Suction cups hang under the crossbars of a panel lifter, and each must be movable across the panel. A pair of these pieces, one on each side of the crossbar, holds the cup's cross bolt. Heights are from the bolt's axis.
- The bolt is 16 mm thick, runs level across the bar, and can be set anywhere over 100 mm. It is tightened at 60 N m against a 24 mm spacer between the pair.
- The crossbar is a 30 x 30 x 2 mm steel tube, from 15 to 45 mm above the axis.
- Below, the level cup can rise to 21 mm under the axis.
- Length available along the bar: 160 mm.
- Load 245 N a piece, 490 N at proof load, even if the clamp slips.
- Rain and site dirt.
- 960 a year.

A flat plate with a slot does the whole job, so it is cut by laser from 3 mm S355 and welded to the crossbar's side.

The slot is 16.5 mm wide with its end centres 100 mm apart, which gives the travel. The plate is 136 mm long, leaving almost 10 mm beyond each end of the slot. It reaches 28 mm above the axis, so it overlaps the crossbar by 13 mm for the weld, and 16 mm below, which clears the risen cup by 5 mm.

Normally friction under the clamped bolt carries the load. If it slips, the bolt rests on the 7.75 mm strip under the slot. As a beam held at both ends, that sees 490 x 100/8 = 6.1 N m, or about 204 MPa, still below yield. The corners have a 4 mm radius, and tumbling takes off the cut edges before zinc plating.

The model, in CadQuery:

```python
"""Rail cheek. Each pair is welded on with its spacer clamped between them."""

import cadquery as cq

CHEEK_L, CHEEK_T, CHEEK_BELOW, CHEEK_ABOVE, CHEEK_R = 136, 3, 16, 28, 4
SLOT_TRAVEL, SLOT_W = 50, 16.5

cheek = (
    cq.Workplane("XY")
    .center(0, (CHEEK_ABOVE - CHEEK_BELOW) / 2)
    .rect(CHEEK_L, CHEEK_ABOVE + CHEEK_BELOW)
    .extrude(CHEEK_T)
    .edges("|Z")
    .fillet(CHEEK_R)
)
slot = cq.Workplane("XY").slot2D(2 * SLOT_TRAVEL + SLOT_W, SLOT_W).extrude(CHEEK_T)

result = cheek.cut(slot)
```
